- Upright plate of a floor anchor: it joins the anchor's foot plate to the base rail of a machine of up to 2000 kg. One anchor stands on each side.
- Heights are from the floor, lengths from the anchor's middle.
- Foot plate: stainless, 510 mm long, top face at 10 mm.
- Rail: 50 mm high, from 60 to 110 mm as drawn. The machine stands on M12 levelling feet, which raise or lower the rail to suit the floor. It has three M12 threads at height 85, at 0 and ±200 mm. On one side of the machine a 1.5 mm sheet lies between rail and anchor.
- Two stainless gussets, 10 mm thick, stand at ±100 mm and rise to 94 mm.
- Room: a removable hatch leaves an opening 518 mm long and 114 mm high.
- Load: 0.3 g sideways, shared by two anchors, is 0.3 x 2000 x 9.81 / 2 = 2.9 kN.
- The floor is wiped with water and alcohol.
- 48 a year.

The plate has to carry 2.9 kN from three rail bolts down to the foot plate. I make it of 10 mm stainless 304, cut by laser with its holes: it welds to the stainless foot and gussets, and needs no paint where the floor is wiped.

It is 510 mm long, as the foot is, so the weld runs the full length. It stands 96 mm high on the foot and ends at 106 mm, which leaves 14 mm of metal above the holes and 8 mm under the hatch.

The bolts sit 75 mm above the weld. Even without the gussets, bending there would be 2943 x 75 / (510 x 10² / 6) = 26 MPa.

The holes are 13.5 mm for M12, and so take up 0.75 mm of error each way between plate and rail. They lie midway between and outside the gussets, 95 mm from the nearest gusset face, so a spanner has room.

The holes don't take up the levelling, which can shift the rail by several millimetres. So the feet must be set with the rail's underside at 60 mm or more over both anchors, and stainless shims must fill the gap under the foot plate before it is bolted to the floor.

The part in FreeCAD (millimetres):

```python
"""Anchor back."""

import FreeCAD as App
import Part
from FreeCAD import Vector

BASE = 60  # underside of the frame
TUBE = 50
SHEET = 1.5
CLEARANCE = {3: 3.4, 4: 4.5, 5: 5.5, 6: 6.6, 8: 9, 10: 11, 12: 13.5}

ANCHOR_L = 510
ANCHOR_H = 106
ANCHOR_T = 10
ANCHOR_BOLTS = [Vector(-SHEET, y, BASE + TUBE / 2) for y in (-200, 0, 200)]

plate = Part.makeBox(ANCHOR_T, ANCHOR_L, ANCHOR_H - ANCHOR_T, Vector(0, -ANCHOR_L / 2, ANCHOR_T))
for bolt in ANCHOR_BOLTS:
    plate = plate.cut(Part.makeCylinder(CLEARANCE[12] / 2, ANCHOR_T + 2 * SHEET, bolt, Vector(1, 0, 0)))

result = plate
Part.show(result)
```
